A cap that hides the axle end of a small transport wheel and keeps grit out of its bearing.
- It fits a round recess in the wheel's outer face, 28 mm across and 7 mm deep. Heights are from the recess floor.
- The recess has a bead inside, 27.2 mm across, from 4.4 to 5.4 mm.
- The axle's end stands at 4 mm, and 0.3 mm higher when the wheel takes up its end play. A retaining clip lies round it, within 20 mm across and below 2 mm.
- The cap's face must not stand out beyond the wheel, which is the widest point near the ground.
- Pushed in by thumb, once; it stays on over kerbs and in frost.
- 60,000 a year, all alike for both sides.

A snap fit needs no extra piece and can go on by thumb, so the cap is a small TPE cup, open toward the axle.

Its bead is 28 mm across and ends 4.3 mm above the recess floor, just under the wheel's own bead. The two overlap by about 0.35 mm a side. The skirt above the bead is 27 mm across and passes inside the wheel's bead; the foot tapers in, to start the snap.

The TPE is of about 80 Shore A and stays soft in frost. In PP, the cap couldn't be pushed in by thumb. Its skirt is a closed ring, 1.5 to 1.8 mm thick, and to squeeze it past the wheel's bead, almost 0.4 mm a side, would take roughly 500 N; a thumb gives about 100 N. Slits in the skirt wouldn't cure it: the bead ends only 0.9 mm below the face's inner side, too short a length for PP to bend. This TPE is about a hundredth as stiff, so even with three times the friction the cap goes in at about 500 / 100 x 3 = 15 N. The beads still overlap by 0.35 mm a side, which is ample to hold a cap of about 2 g.

The face lies level with the wheel at 7 mm and is 1.8 mm thick. That puts its inner side at 5.2 mm, 0.9 mm clear of the axle even when the end play is taken up. A finger can press the soft face onto the axle's end, but it springs back. Inside, the cup is about 24 mm wide and turns clear of the clip. The outer edge is bevelled by 0.7 mm.

One side of the bead has a flat, 13.4 mm from the centre. The mould's gate sits there, and its stub keeps 0.6 mm clear of the wheel.

CAD program (CadQuery, mm):

```python
"""Hub cap, moulded in TPE of about 80 Shore A: in PP it wouldn't go in by thumb."""

import cadquery as cq

WHEEL_W = 24
HUB_L = 17
CAP_GATE_X = 13.4  # a flat on the hub cap's bead keeps its gate 0.6 clear of the wheel

high = WHEEL_W - HUB_L

cap = (
    cq.Workplane("XZ")
    .polyline([
        (0, high), (12.8, high), (13.5, high - 0.7), (13.55, high - 2.7), (13.97, high - 2.7),
        (14, 2), (13.4, 0), (12.3, 0), (12, high - 1.8), (0, high - 1.8),
    ])
    .close()
    .revolve(360, (0, 0, 0), (0, 1, 0))
)

gate_flat = (
    cq.Workplane("XZ")
    .polyline([(CAP_GATE_X + 0.03, -1), (16, -1), (16, high), (CAP_GATE_X - 0.05, high)])
    .close()
    .extrude(6, both=True)
)

result = cap.cut(gate_flat)
```
